The first gear of a toy car's drive sits on the motor's 2 mm steel spindle and turns a 26-tooth crown gear of module 0.5 at 1/2.89 of its speed. From the motor's front face, the motor's nose ends at 1.6 mm, a light knurl, 2.1 mm over its ribs, runs from 2.6 to 5.8 mm, and the spindle ends at 9.3 mm. The crown gear's teeth lie between 7.35 and 8.45 mm, with their roots 3 mm and their tips 1.85 mm from the spindle's axis. Screw bosses leave a 6.4 mm passage round the spindle up to 5.5 mm, and beyond that another gear passes 3.2 mm from the spindle's axis. The motor runs at up to 4,900 rpm and stalls at 1.4 N mm. The gearbox is greased and used indoors, and 100,000 of these are needed each year.

The ratio gives 26 / 2.89 = 9 teeth. So few teeth need a profile shift, here 0.45, and the tips then reach 5.8 mm diameter, 0.1 mm short of the crown's roots and clear of the gear that passes at 3.2 mm. I mould it in acetal, which runs quietly and needs no cutting.

Grip is the difficulty. Under the teeth only about 0.7 mm of plastic surrounds the spindle, and a press fit there would keep the tooth roots under tension for good. So a 4.2 mm long collar, 5.4 mm in diameter, does the gripping. Its bore is 0.02 mm under the spindle, a 1% stretch, and it covers the whole knurl, whose ribs cut 0.05 mm deep into it. Under the teeth the bore opens to 2.04 mm and is free.

The collar starts 0.7 mm beyond the motor's nose, and the 3.4 mm of teeth overlap the crown's 1.1 mm on both sides. The mould parts where teeth meet collar.

The model, in build123d:

```python
"""Pinion. z = 0 is the collar's end, 2.3 mm from the motor's front face; z runs along the spindle, away from the motor, and the crown gear lies towards -y."""

import math
from build123d import *

LOW = (Align.CENTER, Align.CENTER, Align.MIN)
DRAFT = 1
MODULE = 0.5
PRESSURE_ANGLE = 20
BACKLASH = 0.1
PINION = (9, 0.45, 0.85, 1.45)
LEAD_IN = 0.3
PINION_L = 7.6
PINION_COLLAR = 4.2
PINION_COLLAR_D = 5.4
PINION_PRESS, PINION_RELIEF = 0.02, 0.04  # only the thick collar grips the spindle; under the teeth the bore is free
SPINDLE_D = 2


def polar(radius, angle):
    return radius * math.cos(math.radians(angle)), radius * math.sin(math.radians(angle))


def lean(height, draft=DRAFT):
    return height * math.tan(math.radians(draft))


def bore(diameter, start, end, draft=0.0):
    """A hole along z that opens at start, with a lead-in there; with draft it has its diameter half way down."""
    way, r, taper = math.copysign(1, end - start), diameter / 2, lean(abs(end - start) / 2, draft)
    with BuildPart() as hole:
        with BuildSketch(Plane.XZ):
            Polygon((0, start), (r + taper + LEAD_IN, start), (r + taper, start + way * LEAD_IN), (r - taper, end), (0, end), align=None)
        revolve(axis=Axis.Z)
    return hole.part


def tip_radius(gear):
    return MODULE * (gear[0] / 2 + gear[1] + gear[2])


def root_radius(gear):
    return MODULE * (gear[0] / 2 + gear[1] - gear[3])


def base_radius(gear):
    return MODULE * gear[0] / 2 * math.cos(math.radians(PRESSURE_ANGLE))


def half_tooth(gear, radius):
    """Half the angle that an involute tooth covers at this radius, in degrees."""
    teeth, shift = gear[:2]
    involute, pressure = lambda a: math.tan(a) - a, math.radians(PRESSURE_ANGLE)
    thickness = MODULE * (math.pi / 2 + 2 * shift * math.tan(pressure)) - BACKLASH / 2
    return math.degrees(thickness / (MODULE * teeth) + involute(pressure) - involute(math.acos(min(base_radius(gear) / radius, 1))))


def spur(gear, phase=0.0):
    """The outline of a spur gear. Phase 0 puts a tooth on +x, 0.5 a gap."""
    step, root, tip = 360 / gear[0], root_radius(gear), tip_radius(gear)
    foot = max(base_radius(gear), root)
    radii = (foot, foot + 0.4 * (tip - foot), tip)
    with BuildSketch() as outline:
        with BuildLine():
            for k in range(gear[0]):
                at = (k + phase) * step
                flank = lambda r, way: polar(r, at + way * half_tooth(gear, r))
                for way in (-1, 1):
                    ThreePointArc(*[flank(r, way) for r in radii])
                    if foot > root:
                        Line(flank(root, way), flank(foot, way))
                Line(flank(tip, -1), flank(tip, 1))
                Line(flank(root, 1), polar(root, at + step - half_tooth(gear, root)))
        make_face()
    return outline.sketch


teeth, seat = spur(PINION, 0.75), bore(SPINDLE_D - PINION_PRESS, 0, PINION_COLLAR)  # one tooth points at the crown gear
with BuildPart() as pinion:
    Cone(PINION_COLLAR_D / 2 - lean(PINION_COLLAR), PINION_COLLAR_D / 2, PINION_COLLAR, align=LOW)
    extrude(Pos(0, 0, PINION_COLLAR) * teeth, amount=PINION_L - PINION_COLLAR, dir=(0, 0, 1))
    add(seat, mode=Mode.SUBTRACT)
    with Locations((0, 0, PINION_COLLAR)):
        Cylinder((SPINDLE_D + PINION_RELIEF) / 2, PINION_L, align=LOW, mode=Mode.SUBTRACT)

result = pinion.part
```
